A forklift's mast stands on a carriage that rolls fore and aft inside the truck's legs. This part is the carriage's side member: it ties two rollers to the mast's foot. There are two per truck, 240 a year.

Datum is the front roller's axis. The rear roller's axis is 630 mm behind it, at the same height. Each roller sits on a stub with a 49.9 mm spigot. A 25 mm base plate meets the member's inner face from 85 to 110 mm below the axis, and a 12 mm cheek plate lies against that face.

With the load fully out, the front roller pushes up with 43 kN and the rear one down with 21 kN. Assume that the mast's moment enters within 130 mm behind the front axis.

Room: 34 mm between cheek and leg channel, 76 mm above the axis, 120 mm below it, and a wall 840 mm behind it.

The member is a deep plate on edge, because the load bends it in its own plane and there are only 34 mm sideways. I take 25 mm S355, cut by laser, 770 mm long and 182 mm high: 72 above the axis and 110 below, down to the base plate's underside so that the two can be welded along their whole joint.

The worst bending is 21 kN × 500 mm = 10.5 kNm. A slot of 360 × 80 mm lies near mid-height, where bending stress is low, and saves 5.4 kg. With the slot taken out, the section modulus is 121,500 mm³, so this bending makes 86 MPa even if cheek and base give no help. The shear passes the slot through the cheek, which covers it.

Two 50 mm holes, 630 mm apart, take the stubs' spigots. The laser cuts them to 46 mm only, and they are then bored to 50 mm: a laser cut through 25 mm of steel strays by some tenths of a millimetre, and the spigots have just 0.1 mm of play. The plate runs 70 mm past each axis, which leaves 45 mm of steel beyond each hole. The corners are rounded to 30 mm.

The model, in build123d:

```python
"""Reach beam. x runs to the rear and y up; the origin lies 101 mm behind the front roller's axis and 85 mm below it."""

from build123d import *

LEG_TOP = 275
PLATE = 25
RAIL_D = 170
MAST_X = 801
MAST_FOOT = 105
STUB_D = 50
REACH_Z, REACH_ROLLERS = LEG_TOP - RAIL_D / 2, (700, 1330)
BEAM_TOP = 262


def rect(x0, x1, y0, y1, r=0):
    return [(x0, y0, r), (x1, y0, r), (x1, y1, r), (x0, y1, r)]


def polygon(points):
    """Corners (x, y) or (x, y, radius)."""
    with BuildSketch() as sketch:
        Polygon(*[p[:2] for p in points], align=None)
        for p in points:
            if len(p) > 2 and p[2]:
                fillet(sketch.vertices().sort_by_distance((p[0], p[1], 0))[0], p[2])
    return sketch.sketch


def shape(outline, holes=(), windows=(), slots=(), at=(0, 0), on=Plane.XY):
    """A plate's face: an outline or a diameter, less holes (x, y, d), windows and slots (x, y, length, width); at becomes its origin."""
    with BuildSketch() as sketch:
        if isinstance(outline, list):
            add(polygon(outline))
        elif isinstance(outline, Sketch):
            add(outline)
        else:
            Circle(outline / 2)
        for window in windows:
            add(polygon(window), mode=Mode.SUBTRACT)
        for x, y, d in holes:
            with Locations((x, y)):
                Circle(d / 2, mode=Mode.SUBTRACT)
        for x, y, length, width in slots:
            with Locations((x, y)):
                SlotOverall(max(length, width), min(length, width), rotation=90 * (width > length), mode=Mode.SUBTRACT)
    return on * Pos(-at[0], -at[1]) * sketch.sketch


with BuildPart() as p:
    extrude(shape(rect(REACH_ROLLERS[0] - 70, REACH_ROLLERS[1] + 70, MAST_FOOT - PLATE, BEAM_TOP, 30), [(x, REACH_Z, STUB_D) for x in REACH_ROLLERS], slots=[(970, REACH_Z - 15, 360, 80)], at=(MAST_X, MAST_FOOT)), PLATE)

result = p.part
```
